The closing spring of a circuit breaker pushes on a crank through a rod. Needed: the pin that joins rod and crank, 150 a year.

Take the crank's outer face as zero, outward positive.

- Crank: 19.05 mm thick, with a reamed 12 mm hole. The pin must stay fixed in it.
- Rod eye: 12 mm wide, its middle at 8.95 mm. It holds a drawn-cup needle bearing for a 12 mm shaft, 10 mm long, without an inner ring.
- The eye must keep its place to within 0.2 mm on each side, and come off for service without disturbing the pin.
- Load: 0.63 to 2.9 kN across the pin; the crank turns once under it in each of 10,000 operations.
- A cover stands 42 mm out.

The needles run directly on the pin, so its surface has to be a bearing race. I turn it from 16MnCr5, case-harden it to 60 HRC and grind both ends; the core stays tough for the spring's sudden release.

The inner end is 12.04 mm across and 18.55 mm long, a press fit through nearly the whole crank. A collar 17 mm across and 2.75 mm thick stops it on the crank's face and spaces the eye, with 0.2 mm of play.

The outer end is 11.99 mm, to suit the needles. A groove for a standard 12 mm circlip holds the eye from outside, again with 0.2 mm, so the rod comes off while the pin stays. Alone, though, the circlip would catch the eye only with its two lugs: its ring is at most 15.6 mm across, and the eye's bore for the bearing is 16 mm and runs right through. So a 12 × 18 × 1 mm washer goes between eye and circlip, and the groove stands 1 mm further out to make room for it. That leaves 1.75 mm of pin beyond the groove.

Both ground diameters end in undercuts that clear the wheel. The one at the crank's face is the weakest place. Its full depth reaches 1.4 mm into the hole, so 2.9 kN × 10.35 mm on 11.4 mm gives about 205 MPa, modest for this steel over 10,000 turns.

CAD program (build123d, mm):

```python
"""Crank pin. z = 0 is the middle of the rod eye, 8.95 outside the crank's outer face; +Z points outward."""

from build123d import *

T19 = 19.05
GRIP = 0.04
BEARING_PLAY = 0.01
END_PLAY = 0.2  # beside a circlip or a shoulder
CRANK_X = 113
CRANK_PIN_D = 12
CLOSING_ROD_X = 141
EYE_W = 12
EYE_WASHER_T = 1  # 12 x 18, between eye and circlip, whose ring would slip into the eye's bore
CUT = Mode.SUBTRACT


def outline(points):
    """A face through corners (x, y), or (x, y, radius) where they are rounded."""
    if sum(a[0] * b[1] - b[0] * a[1] for a, b in zip(points, [*points[1:], points[0]])) < 0:
        points = points[::-1]
    face = Face(Wire.make_polygon([p[:2] for p in points]))
    for p in points:
        if len(p) > 2 and p[2]:
            face = face.fillet_2d(p[2], [face.vertices().sort_by_distance((p[0], p[1], 0))[0]])
    return face


def rect(x0, x1, y0, y1, radius=0):
    return [(x0, y0, radius), (x1, y0, radius), (x1, y1, radius), (x0, y1, radius)]


def turned(profile, mode=Mode.ADD):
    """Revolves corners (radius, z) about Z."""
    revolve(Plane.XZ * outline(profile), Axis.Z, mode=mode)


CIRCLIPS = {12: (11.5, 1, 3.3, 1.8, 1.7, 3.4, 3.3), 16: (15.2, 1, 3.7, 2.2, 1.7, 3.4, 3.3), 20: (19, 1.2, 4, 2.6, 2, 4, 3.6), 25: (23.9, 1.2, 4.4, 3, 2, 4, 4.2)}


def groove(shaft, z):
    """For a circlip that stands on z."""
    d, t = CIRCLIPS[shaft][:2]
    turned(rect(d / 2, shaft, z - 0.05, z + t + 0.05), CUT)


def journal(d, end, shoulder):
    """Corners from a chamfered end to the foot of a shoulder, with an undercut DIN 509 E 0.6 x 0.3 for the grinding wheel."""
    r, s = d / 2, 1 if end > shoulder else -1
    return [(0, end), (r - 0.5, end), (r, end - s * 0.5), (r, shoulder + s * 2.5), (r - 0.3, shoulder + s * 1.4), (r - 0.3, shoulder, 0.6)]


with BuildPart() as part:
    crank, eye = CRANK_X + T19 - CLOSING_ROD_X, EYE_W / 2 + END_PLAY
    turned([*journal(CRANK_PIN_D + GRIP, crank - T19 + 0.5, crank), (8.5, crank), (8.5, -eye), *journal(CRANK_PIN_D - BEARING_PLAY, 10, -eye)[::-1]])
    groove(CRANK_PIN_D, eye + EYE_WASHER_T)

result = part.part
```
